Between a robot's tool flange and its gripper we need an adapter. z = 0 is the flange's face, positive toward the gripper.

The flange follows ISO 9409-1-50-4-M6: recess 31.5 mm wide and 6 deep, four M6 threads 11 deep on a 50 mm circle, and a 6 mm dowel on the same circle, midway between two threads, that stands 6 mm out. Spring contacts in the recess, whose 15 mm foot takes 0.8 mm of its depth, must be reached through the middle by an 11.4 mm plug.

The gripper's body is a tube, 75 mm outside, whose end sits at z = 12; its 66 mm bore is 10.3 deep. Four M4 countersunk screws come through its wall at z = 17.5, in line with the dowel and at right angles to it. Its motor, 32 mm across, ends at z = 8, and the plug's 20 mm collar at z = 7. Opposite the dowel, the camera's housing stands 43.4 mm from the axis and reaches to z = 41; two M3 screws hold its front face.

Load: a 3 kg part 150 mm out, at twice its weight, so 9 Nm. Tools get changed on site. Make 50 a year.

The part centres on two round fits, so it is turned from 6061-T6 bar; wells, slot and threads follow.

Toward the robot, a pilot of 31.45 mm, 4 mm long, enters the recess. The pilot centres, so the dowel only has to clock. Its slot is 6.05 mm wide and has 1 mm of play along the radius, and so the two don't fight each other.

Toward the gripper, a 75 mm shoulder at z = 12 stops the body, and a spigot of 65.95 mm, 10 mm long, centres it. Three radial M4 threads, 9 mm deep, hold it: one in line with the dowel and one on each side. A fourth, opposite the dowel, would have the camera's housing 5.9 mm in front of it, too close for a key or for the screw to come out. So there is none, and the housing stays closed at a tool change. The gripper's designer is asked to leave out that M4 hole and its screw; a body that has the hole still fits. At 9 Nm even one side screw alone, 37.5 mm from the shoulder's edge, would see 9 / 0.0375 = 240 N, or 31 MPa in its core.

The M6 heads sit in wells 11 mm deep, inside the spigot. An M6x20 then reaches 9 mm into the flange. At 9 Nm a screw sees at most 4 × 9 / (4 × 0.05) = 180 N.

A 35 mm well down to z = 6 makes room for the motor's end, which keeps the gripper short. A 12 mm hole passes the plug.

The part in OpenSCAD (millimetres):

```openscad
// Coupling. Fits ISO 9409-1-50-4-M6.

$fn = 96;
eps = 0.01;

FIT = 0.05;
LEAD_IN = 0.5;
ISO_DOWEL_DEEP = 7;
SLOT_PLAY = 1;
ISO_CIRCLE = 50;
ISO_RECESS = 31.5;
ISO_DOWEL = 6;
WAY_D = 12;
GRIP_D = 75;
COUPLING_T = 12;
GRIP_SPIGOT = 66;
GRIP_SPIGOT_L = 10;
GUIDE_Z = 84;
GRIP_MOTOR_D = 32;
GRIP_MOTOR_L = 76;
PITCH = 0.7;  // M4
CLEAR = 6.6;  // M6
HEAD = 10;    // M6

GRIP_RADIAL = [0, 90, 180];  // none at 270, where the camera's housing bars the key
GRIP_RADIAL_Z = COUPLING_T + 5.5;
COUPLING_WELL = 11;

top = COUPLING_T + GRIP_SPIGOT_L;
well = GRIP_MOTOR_D + 3;
floor_z = GUIDE_Z - GRIP_MOTOR_L - 2;

// A turned outline (diameter, z) or (diameter, z, chamfer), as (radius, z) with the chamfers cut.
function chamfered(points) =
    let (n = len(points), plain = [for (p = points) [p[0] / 2, p[1]]])
    [for (k = [0 : n - 1])
        each (len(points[k]) > 2
            ? [for (e = [plain[(k + n - 1) % n], plain[(k + 1) % n]])
                plain[k] + points[k][2] * (e - plain[k]) / norm(e - plain[k])]
            : [plain[k]])];

// The body of revolution about Z of a turned outline.
module turned(points) {
    rotate_extrude()
        polygon(chamfered(points));
}

// A tapped hole, up from the origin; a blind one is drilled 3 pitches deeper than its thread.
module tapped(d, depth, pitch, above = 0.3) {
    core = d - pitch;
    end = depth + 3 * pitch;
    turned([[0, -above], [d, -above], [d, depth], [core, depth], [core, end], [0, end + 0.3 * core]]);
}

// A screw's hole through the coupling, with a well for its head.
module counterbored() {
    translate([0, 0, -eps])
        cylinder(d = CLEAR, h = top + 2 * eps);
    translate([0, 0, top - COUPLING_WELL])
        cylinder(d = HEAD + 0.8, h = COUPLING_WELL + eps);
}

module coupling_body() {
    turned([
        [WAY_D, -4, LEAD_IN],
        [ISO_RECESS - FIT, -4, LEAD_IN],
        [ISO_RECESS - FIT, 0],
        [GRIP_D, 0, 1],
        [GRIP_D, COUPLING_T, 0.3],
        [GRIP_SPIGOT - FIT, COUPLING_T],
        [GRIP_SPIGOT - FIT, top, LEAD_IN],
        [well, top, LEAD_IN],
        [well, floor_z],
        [WAY_D, floor_z, LEAD_IN]
    ], $fn = 192);
}

module coupling_holes() {
    for (a = [45 : 90 : 315])
        rotate([0, 0, a])
            translate([ISO_CIRCLE / 2, 0, 0])
                counterbored();

    for (a = GRIP_RADIAL)
        rotate([0, 0, a])
            translate([GRIP_SPIGOT / 2, 0, GRIP_RADIAL_Z])
                rotate([0, -90, 0])
                    tapped(4, 9, PITCH);
}

// the dowel's slot points at the pilot
module dowel_slot() {
    translate([0, ISO_CIRCLE / 2, -eps])
        linear_extrude(ISO_DOWEL_DEEP + eps)
            hull()
                for (y = [-SLOT_PLAY / 2, SLOT_PLAY / 2])
                    translate([0, y])
                        circle(d = ISO_DOWEL + FIT);
}

difference() {
    coupling_body();
    coupling_holes();
    dowel_slot();
}
```
